The trigger button of an electronic pipette is guided, kept from coming out and linked to its switch by this part, needed 10,000 times a year. Heights are from the underside of a deck: a 2.6 mm guide hole runs from there up to 10.8 mm; the button at rest has a 2.44 mm hole from 13 mm up to a floor at 17 mm, and is lifted by a spring with 2 N, or 3 N when pressed; the switch's stem, 1.6 mm across, ends 2.1 mm below the deck and must be pushed in by 0.9 mm when the button has gone down its full 2 mm. Hard presses land on the deck instead of this part, 11 mm across is free beneath the deck, and drips and 70% ethanol may reach it.

One headed pin does all three jobs. The head's upper face meets the deck from below and stops the button's rise. Its lower face works the switch, so its thickness follows: 2.1 + 0.9 − 2 = 1.0 mm.

At 4.5 mm across, the head bears on π/4 × (4.5² − 2.6²) = 10.6 mm² of deck, ample for 2 N, and covers the switch's stem.

The shank is 17 mm long, so it reaches the floor of the button's hole when the head touches the deck.  The last 4 mm grip with 0.06 mm of press, and a small bevel leads them in. In the guide the 2.5 mm shank has 0.1 mm of play over 10.8 mm, so the button hardly tilts.

Stainless 304 stands the drips and ethanol. The head takes 3.2 mm of wire, or 1.3 diameters, which one blow can upset, so cold heading beats turning at 10,000 a year.

CAD program (FreeCAD, mm):

```python
"""Button pin."""

import FreeCAD as App
import Part
from FreeCAD import Vector

PIN_D = 2.5
PIN_L = 17
PIN_HEAD = (4.5, 1)


def turned(*profile):
    """A round piece from its (radius, height) corners."""
    points = [Vector(r, 0, z) for r, z in profile]
    face = Part.Face(Part.makePolygon(points + points[:1]))
    return face.revolve(Vector(0, 0, 0), Vector(0, 0, 1), 360)


PIN_PROFILE = [(0, -PIN_HEAD[1]), (PIN_HEAD[0] / 2 - 0.2, -PIN_HEAD[1]), (PIN_HEAD[0] / 2, 0.2 - PIN_HEAD[1]), (PIN_HEAD[0] / 2, 0),
               (PIN_D / 2, 0), (PIN_D / 2, PIN_L - 0.3), (PIN_D / 2 - 0.2, PIN_L), (0, PIN_L)]

result = turned(*PIN_PROFILE)
Part.show(result)
```
